The arm takes the torque of an exoskeleton's knee reducer out to the shank.

Datum: knee axis; x along the arm, z along the axis from the leg's middle plane.
- Reducer output ring: 85 mm across, z = 3 to 13, twelve M4 on 75 mm. Shaft seal 32 mm across, outside it. The hub below the ring, also 85 mm across, has the M4 threads and an O-ring at z = −0.5 that seals in the arm's bore.
- An angle scale is bonded to a 94 mm rim.
- The arm leaves by a slot 22 mm wide (z = ±11). Inside it a fixed ring, 118 mm across, reaches up to z = −3.5. Two rubber-sleeved stop pins stand through this ring, 55 mm from the axis and up to z = 5; the arm's flanks meet them at the ends of the knee's travel.
- A guard band is screwed to both flanks at x = 50, z = 13, with M2.5; the flanks stand 40 mm apart.
- Shank socket: 30 mm wide, x = 66.5 to 108; M6 screws from both sides at x = 74 and 98. A plate is held by M3 at x = 85.5, 8 mm either side.
- Loads: 125 N m about the axis and 134 N m sideways.
- 120 a year.

The arm has to pass over the fixed ring and then under the rim of the slot. Between 57 and 61 mm from the axis only 13.8 mm of thickness remains, and that section decides the design. At 40 mm wide it has a modulus of 1,270 mm³, so 134 N m makes 106 MPa; the drive's 125 N m adds about 34 MPa at the edges. Both steps have 3 mm fillets, and I keep screw holes out of this zone.

Further out the arm grows to 21.6 mm thick, 0.2 mm clear of the slot on each face. It ends in a 30 mm wide tenon that fills the shank's socket, with M6 threads right through for screws from both sides.

The inner end is a cup over the reducer's ring. Twelve countersunk M4 screws pass its 4 mm floor. The drive puts 125 / (12 × 0.0375) = 278 N across each, and the 134 N m sideways pulls the hardest loaded one with up to 2 × 134 / (12 × 0.0375) = 596 N, well under the 3 kN or so that a tightened M4 clamps with.

Milling from 7075-T6 plate gives the strength in this thin neck and the close bore for the ring.

CAD program (FreeCAD, mm):

```python
"""Knee arm."""

import math

import FreeCAD as App
import Part
from FreeCAD import Vector

THIGH = 370
PITCH = {2: 0.4, 2.5: 0.45, 3: 0.5, 4: 0.7, 5: 0.8, 6: 1, 8: 1.25}
CLEARANCE = {2.5: 2.9, 3: 3.4, 4: 4.5, 5: 5.5, 6: 6.6, 8: 9}
SUNK_HEAD = 2.24  # ISO 10642 head, in thread diameters
CORNER = 3.5  # milled inside corners
NECK, NECK_W, TENON = 20, 10.8, 15  # half sizes of the arm in the slot, and of its end in the shank
NECK_FROM, NECK_TO, NECK_FILLET = 57, 61, 3  # radii of the step under the slot's rim and of the step round the fixed ring
SPLINE_Z = 3
SPLINE_W = 10
SPLINE_OD = 85
SPLINE_PCD = 75
SPLINE_SCREWS = 12
ARM_OD = 94
ARM_LOW = -3
ARM_TOP = 17
BAND_SCREW = (50, 13)
PILOT_PLAY = 0.02
SHANK_TOP = -66.5
ROOT_END = -108
ROOT_SCREWS = (-74, -98)
PLATE_SCREWS = ((-8, -85.5), (8, -85.5))
TOP = App.Placement()
FRONT = App.Placement(Vector(0, 0, 0), App.Rotation(Vector(1, 0, 0), 90))


def polar(r, angle):
    return r * math.cos(math.radians(angle)), r * math.sin(math.radians(angle))


def bolt_circle(d, count, first=0):
    return [polar(d / 2, first + 360 * k / count) for k in range(count)]


def outline(*corners):
    """A face through corners (x, y) or (x, y, radius)."""
    points, bends = [Vector(c[0], c[1], 0) for c in corners], []
    for k, corner in enumerate(corners):
        p, r = points[k], corner[2] if len(corner) > 2 else 0
        if not r:
            bends.append((p,))
            continue
        a, b = (points[k - 1] - p).normalize(), (points[(k + 1) % len(points)] - p).normalize()
        half = a.getAngle(b) / 2
        middle = (a + b).normalize()
        bends.append((p + a * (r / math.tan(half)), p + middle * (r / math.sin(half) - r), p + b * (r / math.tan(half))))
    edges = []
    for bend, following in zip(bends, bends[1:] + bends[:1]):
        if len(bend) > 1:
            edges.append(Part.Arc(*bend).toShape())
        if (following[0] - bend[-1]).Length > 1e-6:
            edges.append(Part.LineSegment(bend[-1], following[0]).toShape())
    return Part.Face(Part.Wire(edges))


def turned(*profile):
    """Revolves corners (diameter, z) about Z."""
    face = outline(*[(d / 2, *rest) for d, *rest in profile]).transformed(FRONT.toMatrix())
    solid = face.revolve(Vector(0, 0, 0), Vector(0, 0, 1), 360)
    return solid.rotated(Vector(0, 0, 0), Vector(0, 0, 1), 180)  # the seam lies away from the tongue


def holes(points, mouth, end, d, plane=TOP, tap=0, sink=0, bottom="through"):
    """Holes at points of a plane, from the height mouth to the height end. tap: the pitch of a thread of diameter d;
    sink: a countersink's diameter; bottom: through or point."""
    way, depth, core = math.copysign(1, end - mouth), abs(end - mouth), round(d - tap + 0.001, 2 if d < 3 else 1)
    rows = [(d / 2, 0)]
    if sink:
        rows = [(sink / 2, 0), (d / 2, (sink - d) / 2)]
    rows.append((d / 2, depth))
    if bottom != "through":  # the drill goes deeper than the tap
        rows += [(core / 2, depth), (core / 2, depth + 1.6 * tap)]
    rows.append((0, rows[-1][1] + (0.6 * rows[-1][0] if bottom == "point" else 0)))
    profile = Part.makePolygon([Vector(r, 0, mouth + way * h) for r, h in [(0, 0), *rows, (0, 0)]])
    tool = Part.Face(profile).revolve(Vector(0, 0, 0), Vector(0, 0, 1), 360)
    return [tool.transformed((plane * App.Placement(Vector(x, y, 0), App.Rotation())).toMatrix()) for x, y in points]


def tapped(points, mouth, end, d, plane=TOP, bottom="point"):
    return holes(points, mouth, end, d, plane, tap=PITCH[d], bottom=bottom)


def countersunk(points, mouth, end, d, plane=TOP):
    return holes(points, mouth, end, CLEARANCE[d], plane, sink=SUNK_HEAD * d)


# The arm, along X: a cup over the reducer's ring, and a tongue that leaves by the slot
half = [(-SHANK_TOP - CORNER, NECK, 1), (-SHANK_TOP - CORNER, TENON, CORNER), (-ROOT_END - 0.5, TENON, 5.5)]
tongue = [(x, -y, r) for x, y, r in half] + half[::-1]
height = ARM_TOP + NECK_W
arm = Part.makeCylinder(ARM_OD / 2, height, Vector(0, 0, -NECK_W))
neck = outline((20, -42), (45, -NECK, 7), *tongue, (45, NECK, 7), (20, 42))
neck.translate(Vector(0, 0, -NECK_W))
arm = arm.fuse(neck.extrude(Vector(0, 0, height))).removeSplitter()

arm = arm.cut(turned((0, -NECK_W), (2 * NECK_TO, -NECK_W), (2 * NECK_TO, ARM_LOW, NECK_FILLET), (0, ARM_LOW)))
arm = arm.cut(turned((2 * NECK_FROM, ARM_TOP), (2 * NECK_FROM, NECK_W, NECK_FILLET), (THIGH, NECK_W), (THIGH, ARM_TOP)))
top, bore = SPLINE_Z + SPLINE_W, SPLINE_OD + PILOT_PLAY
arm = arm.cut(turned((0, ARM_LOW), (bore + 1.6, ARM_LOW), (bore, ARM_LOW + 0.8), (bore, top), (66, top), (66, top + 0.5), (32, top + 0.5), (32, ARM_TOP), (0, ARM_TOP)))

drills = countersunk(bolt_circle(SPLINE_PCD, SPLINE_SCREWS, 15), ARM_TOP, top, 4)
for side in (-1, 1):
    drills += tapped([BAND_SCREW], side * NECK, side * (NECK - 5), 2.5, FRONT)
drills += tapped([(-z, 0) for z in ROOT_SCREWS], TENON, -TENON, 6, FRONT, bottom="through")
drills += tapped([(-z, y) for y, z in PLATE_SCREWS], -NECK_W, NECK_W, 3, bottom="through")
arm = arm.cut(drills)

result = arm
Part.show(result)
```
